This is the wheel-side half of a small gearbox; 4,000 a year. Datum: output shaft axis, x toward the nose, z from the joint toward the wheel.

The closed gearbox is 22.5 mm high and this half ends at z = 9.5 against a 1.5 mm plate. The plate has an 11 mm hole at the shaft, a 4.8 mm hole at x = -11.25 and, for the strap's hook, a window centred at x = -32, 8 mm along x and 12.5 mm high. M3 bolts pass at (-20.3, ±8.75).

The plastic shaft is 5.40 mm at z = 10.3 and thickens 0.021 mm per mm inward; its shoulder reaches z = 8.1. The other half carries it from z = -1.2 to -9.5. The wheel puts 5 N on it at z = 27. A 2 mm gear pin ends at (-11.25, 0, 10.2).

The other half brings 1.5 mm pegs, 2 mm long, at (8.4, ±8.4), (-7, ±9.5) and (-23.7, ±9.3), and takes 2 x 10 mm screws at (-22.4, ±5). A motor, 20 mm across and 15 mm over flats, butts at x = -25.6 and is held by an elastic strap.

The wheel overhangs, so this half takes the larger bearing load: 5 × 32.35 / 14.6 = 11 N. The shaft runs directly in the case, which is why the case is acetal. A collar of 8 mm stands 0.8 mm into the plate's hole and lengthens the bore from 1.3 to 2.1 mm. Past the lead-in 1.8 mm of it carries, at about 11 / (5.4 × 1.8) = 1.1 MPa. The bore follows the shaft's taper with 0.15 mm of play.

The gear pin reaches past the case's face, so a 4 mm dowel closes over its end and enters the plate's second hole.

The part is injection moulded with 1.3 mm walls, thinned to 0.9 to 1.0 mm in the neck, and 1° of draft. Bosses round the M3 bolts run down to the joint, so the bolts clamp solid plastic and don't crush the box. Screw heads sink to z = 4, which leaves 6 mm of screw in the other half. Half a neck, flat on top like the motor, holds it and carries a hook for the strap.

The model, in CadQuery:

```python
"""Outer gear case. The half against the side plate: screw heads, peg sockets, a collar that lengthens the bearing, and a dowel that holds the pin's end."""

from math import radians, tan
import cadquery as cq

CASE_H, CASE_W, CASE_NOSE, CASE_TAIL, CASE_CORNER = 22.5, 19, 11.25, -25.6, 5
CASE_WALL, CASE_FLOOR, CASE_EDGE = 1.3, 1.3, 0.6
DRAFT, BORE_DRAFT = 1, 0.6
NECK_END, NECK_D, NECK_W, NECK_PLAY = -37, 22.2, 16.9, 0.15
FIX_X, FIX_PITCH, FIX_D, FIX_BOSS_D = -20.3, 17.5, 3.1, 5.4
TAB_L, TAB_W, TAB_T, TAB_HOLE = 5, 5, 1.3, 2.8
HOOK_X, HOOK_W, HOOK_TOP, HOOK_LIP, HOOK_RAMP = -30, 5.6, 11.5, 0.8, 3.2
HOOK_UNDER, HOOK_BLADE = 9.6, 1.3
CASE_SCREW, CASE_SCREW_SEAT, CASE_SCREW_BOSS_D = (-22.4, 5), 4, 4
CASE_SCREW_HOLES = (1.5, 2.2, 4)  # pilot, clearance and counterbore for a 2 mm thread-forming screw
PEGS, PEG_D, PEG_L, PEG_BOSS_D = [(8.4, 8.4), (-7, 9.5), (-23.7, 9.3)], 1.5, 2, 3.3
NOSE_HOLE = (1.5, 5.5)  # diameter and depth, in the two nose corners of each half
PIN_BOSS_D = 4.4
BEARING_COLLAR, DOWEL = (8, 0.8), (4, 1.8)  # diameter and height, on the face against the side plate
MODULE = 0.5
CROWN_PINION_TEETH, FIRST_TEETH = 9, 36
GEAR_CENTRES = MODULE * (CROWN_PINION_TEETH + FIRST_TEETH) / 2
BORE_PLAY = 0.15
RUN_PLAY, END_PLAY, LEAD_IN = 0.2, 0.1, 0.3
SECOND_Z = (2.9, 5.1, 7.9)
OUTPUT_Z = (5.5, 7.9, 8.1)  # the last is the top of its thrust collar
PIN_D, PIN_L, PIN_Z = 2, 18, -7.8
SHAFT_D = 5.4
SHAFT_L = 37
SHAFT_FLAT_L = 8
MOTOR_D = 20
MOTOR_FLATS = 15
MOTOR_NOSE = (6, 1.6)
ROOM_Z = CASE_W / 2 - CASE_FLOOR
SIDES = (-1, 1)


def both_sides(points):
    return [(x, side * y) for x, y in points for side in SIDES]


def placed(tool, points):
    """Copies of a tool at those points."""
    return cq.Workplane("XY").pushPoints(points).eachpoint(lambda loc: tool.val().moved(loc))


def drafted(depth):
    return abs(depth) * tan(radians(BORE_DRAFT))


def flatted(d, flats):
    """A circle with two flats across y."""
    return cq.Sketch().circle(d / 2).rect(2 * d, flats, mode="i")


def shaft_d(z):
    """The output shaft at that height: full TT size over both flats, and drafted from there up to its gear."""
    return SHAFT_D + 2 * drafted(SHAFT_L / 2 - SHAFT_FLAT_L - (z if z > OUTPUT_Z[0] else -z))


def core_pin(d, at, to):
    """A drafted hole: d at the height `at`, widening toward `to`."""
    pin = cq.Solid.makeCone(d / 2, d / 2 + drafted(to - at), abs(to - at), cq.Vector(0, 0, at), cq.Vector(0, 0, to - at))
    return cq.Workplane(obj=pin)


def lead_in(d, z):
    """The chamfer of a bore that opens downward at that height."""
    return cq.Workplane(obj=cq.Solid.makeCone(d / 2 + LEAD_IN, d / 2 - LEAD_IN, 2 * LEAD_IN, cq.Vector(0, 0, z)))


def case_outline(inset=0.0):
    return (
        cq.Sketch()
        .push([((CASE_NOSE + CASE_TAIL) / 2, 0)])
        .rect(CASE_NOSE - CASE_TAIL - 2 * inset, CASE_H - 2 * inset)
        .reset()
        .vertices(">X")
        .fillet(CASE_CORNER - inset)
        .reset()
    )


def neck_bar(d, flats):
    """The upper half of a flatted bar along the neck, with its free end drafted."""
    upper = cq.Workplane("XY").rect(-2 * NECK_END, 2 * CASE_H).extrude(CASE_W, taper=DRAFT)
    return (
        cq.Workplane("YZ", origin=(NECK_END, 0, 0))
        .placeSketch(flatted(d, flats))
        .extrude(CASE_TAIL + CASE_WALL / 2 - NECK_END)
        .intersect(upper)
    )


def boss(d, low):
    """A drafted boss that hangs from the case's floor down to that height."""
    return cq.Workplane("XY", origin=(0, 0, low)).circle(d / 2).extrude(ROOM_Z - low, taper=-DRAFT)


def stud(d, height):
    """A drafted boss with a rounded lead-in, standing on z = 0."""
    return cq.Workplane("XY").circle(d / 2).extrude(height, taper=DRAFT).faces(">Z").edges().fillet(LEAD_IN)


def case_shell():
    """What both halves share. The joint lies at z = 0 and the floor above it."""
    room = (
        cq.Workplane("XY")
        .placeSketch(case_outline(CASE_WALL))
        .extrude(ROOM_Z, taper=DRAFT)
        .faces(">Z").edges().fillet(0.4)
    )
    for spots, d in (([(FIX_X, FIX_PITCH / 2)], FIX_BOSS_D), ([CASE_SCREW], CASE_SCREW_BOSS_D), (PEGS, PEG_BOSS_D)):
        room = room.cut(placed(boss(d, 0), both_sides(spots)))
    room = cq.Workplane(obj=max(room.solids().vals(), key=lambda s: s.Volume()))

    shell = (
        cq.Workplane("XY")
        .placeSketch(case_outline())
        .extrude(CASE_W / 2, taper=DRAFT)
        .faces(">Z").edges().fillet(CASE_EDGE)
    )
    # neck: the motor lies in it and bears on the tail wall
    neck = neck_bar(NECK_D, NECK_W).cut(neck_bar(MOTOR_D + NECK_PLAY, MOTOR_FLATS + NECK_PLAY))
    # nose tab
    tab_outline = cq.Sketch().push([(CASE_NOSE, 0)]).rect(2 * TAB_L, TAB_W).reset().vertices().fillet(0.8).reset()
    tab = cq.Workplane("XY").placeSketch(tab_outline).extrude(TAB_T, taper=DRAFT)
    shell = shell.union(neck).union(tab).cut(room)

    # hook for the strap, with a ramp toward the motor
    hook = (
        cq.Workplane("XZ")
        .polyline([(HOOK_X, NECK_W / 2), (HOOK_X, HOOK_UNDER), (HOOK_X + HOOK_LIP, HOOK_UNDER), (HOOK_X + HOOK_LIP, HOOK_TOP),
                   (HOOK_X - HOOK_RAMP / 2, HOOK_TOP), (HOOK_X - HOOK_RAMP, NECK_W / 2)])
        .close()
        .extrude(HOOK_W / 2, both=True)
    )
    blade = cq.Workplane("XY", origin=(HOOK_X + HOOK_BLADE / 2, 0, 0)).rect(HOOK_BLADE, HOOK_W).extrude(HOOK_UNDER)
    motor_nose = (
        cq.Workplane("YZ", origin=(CASE_TAIL, 0, 0))
        .circle((MOTOR_NOSE[0] + NECK_PLAY) / 2)
        .extrude(CASE_WALL + 0.3)
    )
    tab_hole = cq.Workplane("XY").center(CASE_NOSE + TAB_L / 2, 0).circle(TAB_HOLE / 2).extrude(CASE_W, both=True)
    nose_hole = core_pin(NOSE_HOLE[0], CASE_W / 2 - NOSE_HOLE[1], CASE_W / 2)
    return (
        shell.union(hook)
        .cut(blade)
        .cut(motor_nose)
        .cut(tab_hole)
        .cut(placed(nose_hole, both_sides(PEGS[:1])))
    )


_, clear, head = CASE_SCREW_HOLES
case = case_shell()
for x, (d, height) in ((0, BEARING_COLLAR), (-GEAR_CENTRES, DOWEL)):
    case = case.union(stud(d, height).translate((x, 0, CASE_W / 2)))

pin_hole = cq.Workplane("XY").circle(PIN_D / 2).extrude(PIN_Z + PIN_L + RUN_PLAY)  # a push fit
case = (
    case.union(boss(PIN_BOSS_D, SECOND_Z[2] + END_PLAY).translate((-GEAR_CENTRES, 0, 0)))
    .cut(pin_hole.translate((-GEAR_CENTRES, 0, 0)))
    .cut(lead_in(PIN_D, SECOND_Z[2] + END_PLAY).translate((-GEAR_CENTRES, 0, 0)))
)

screws = both_sides([CASE_SCREW])
case = (
    case.union(placed(boss(head + 2, CASE_SCREW_SEAT - CASE_WALL), screws))
    .cut(placed(core_pin(clear, CASE_SCREW_SEAT, 0), screws))
    .cut(placed(core_pin(head, CASE_SCREW_SEAT, CASE_W / 2), screws))
)
case = case.cut(placed(core_pin(FIX_D, CASE_W / 2, 0), both_sides([(FIX_X, FIX_PITCH / 2)])))

sockets = cq.Workplane("XY").pushPoints(both_sides(PEGS)).circle((PEG_D + END_PLAY) / 2).extrude(PEG_L + 0.5)
case = case.cut(sockets)

mouth = CASE_W / 2 + BEARING_COLLAR[1]
case = case.cut(core_pin(shaft_d(mouth) + BORE_PLAY, mouth, 0))
case = case.cut(lead_in(shaft_d(ROOM_Z) + BORE_PLAY, ROOM_Z))

result = case
```
